Needed: a seal, 300 a year, between a robot base's connector box and the steel plate that closes it.

- The plate is 4 mm thick and 254 × 104 mm, with 6 mm corner radii.
- The box has a machined face with a window of 228 × 70 mm, with 5 mm corner radii, centred behind the plate.
- Six M5 screws clamp the joint, at x = −120, 0 and 120 and y = ±44 from the plate's centre.
- Wires are drawn out through the window when the plate is taken off, so the seal must leave it free.
- Workshop dust and oil mist outside. The joint is opened for service and closed again.

Oil mist decides the material: NBR withstands mineral oil, and a flat sheet can be lifted off and used again, which a liquid sealant can't. A laser cuts it straight from 1 mm sheet, so 300 a year need no cutting die.

The outline follows the plate, 254 × 104 mm, so nothing sticks out and the fitter can line it up by eye. The opening matches the 228 × 70 mm window and leaves the wires a free way out. That makes a frame 13 mm wide at the ends and 17 mm along the long sides.

The six holes are 5.5 mm. They leave 6.25 mm of rubber toward the window at the middle screws and at least 4.25 mm toward the outside, so the seal runs unbroken round each screw.

The model, in CadQuery:

```python
"""Plate gasket."""

import cadquery as cq

CLEAR = {3: 3.4, 4: 4.5, 5: 5.5, 6: 6.6, 8: 9, 10: 11, 12: 13.5, 14: 15.5, 16: 17.5}
GASKET_T = 1
SOCKET_WINDOW = (228, 70)
PLATE_SCREWS = [(x, y) for x in (-120, 0, 120) for y in (-44, 44)]
PLATE_SIZE = (254, 104)


def rectangle(w, h, radius):
    """A centred sheet of rubber with rounded corners."""
    return cq.Workplane("XY").rect(w, h).extrude(GASKET_T).edges("|Z").fillet(radius)


def gasket(outside, window, screws, d):
    """A frame of rubber sheet, with holes for the screws of its cover."""
    holes = cq.Workplane("XY").pushPoints(screws).circle(CLEAR[d] / 2).extrude(GASKET_T)
    return outside.cut(window).cut(holes)


(x, y), (w, h) = PLATE_SIZE, SOCKET_WINDOW

result = gasket(rectangle(x, y, 6), rectangle(w, h, 5), PLATE_SCREWS, 5)
```
